A ground stainless rod, 6.3 mm across, slides 26.3 mm in about 0.2 s through the end cover of a small air cylinder. Design the bearing it runs in.

The aluminium cover has a 10 mm hole from its front, 11 deep, ending at a shoulder with a 6.6 mm hole. The bearing goes in from the front. A neck on the rod's end comes 6.3 mm into the same hole at the back of each stroke and must not touch the bearing, so 4.7 mm of length is free above the shoulder.

Side load is small, because guides further forward carry it. The rod seal sits behind the bearing, so grease is scarce, and some drawing oil gets in from the front. 1,200 are needed yearly.

Little grease and a stainless rod call for a bearing metal that forgives poor lubrication, so I take phosphor bronze. It is turned and reamed in one chucking, which keeps bore and outside concentric.

The length is 4.5, which leaves 0.2 to the neck when the bush stands on its shoulder. That is short for a 6.3 rod, but the guides ahead take the side load.

The outside is 10.05 for a 0.05 press into the 10 mm hole, so no screw or ring is needed. A 0.2 chamfer on the inner end starts the press, and the front end has 0.3 on both edges to lead the rod in. The bore is 6.35, or 0.05 of play before fitting. Pressing will close it somewhat, so the running play has to be checked in the cover.

CAD program (FreeCAD, mm):

```python
"""Rod bush. Its inner end, which stands on the cover's shoulder, is at x = 0; x points to the front."""

import FreeCAD as App
import Part
from FreeCAD import Vector

LEAD_IN, SMALL_LEAD_IN = 0.3, 0.2  # chamfers: both edges of the front end, outside edge of the inner end
ROD_BORE = 6.35
BUSH_D = 10
BUSH_L = 4.5
BUSH_PRESS = 0.05

X = Vector(1, 0, 0)

bush = Part.makeCylinder((BUSH_D + BUSH_PRESS) / 2, BUSH_L, Vector(0, 0, 0), X)
bush = bush.cut(Part.makeCylinder(ROD_BORE / 2, BUSH_L + 2, Vector(-1, 0, 0), X))

front_edges = [e for e in bush.Edges if e.CenterOfMass.x > BUSH_L - 0.01]
bush = bush.makeChamfer(LEAD_IN, front_edges)

inner_end_edges = [e for e in bush.Edges if e.CenterOfMass.x < 0.01 and e.Curve.Radius > BUSH_D / 2]
bush = bush.makeChamfer(SMALL_LEAD_IN, inner_end_edges)

result = bush
Part.show(result)
```
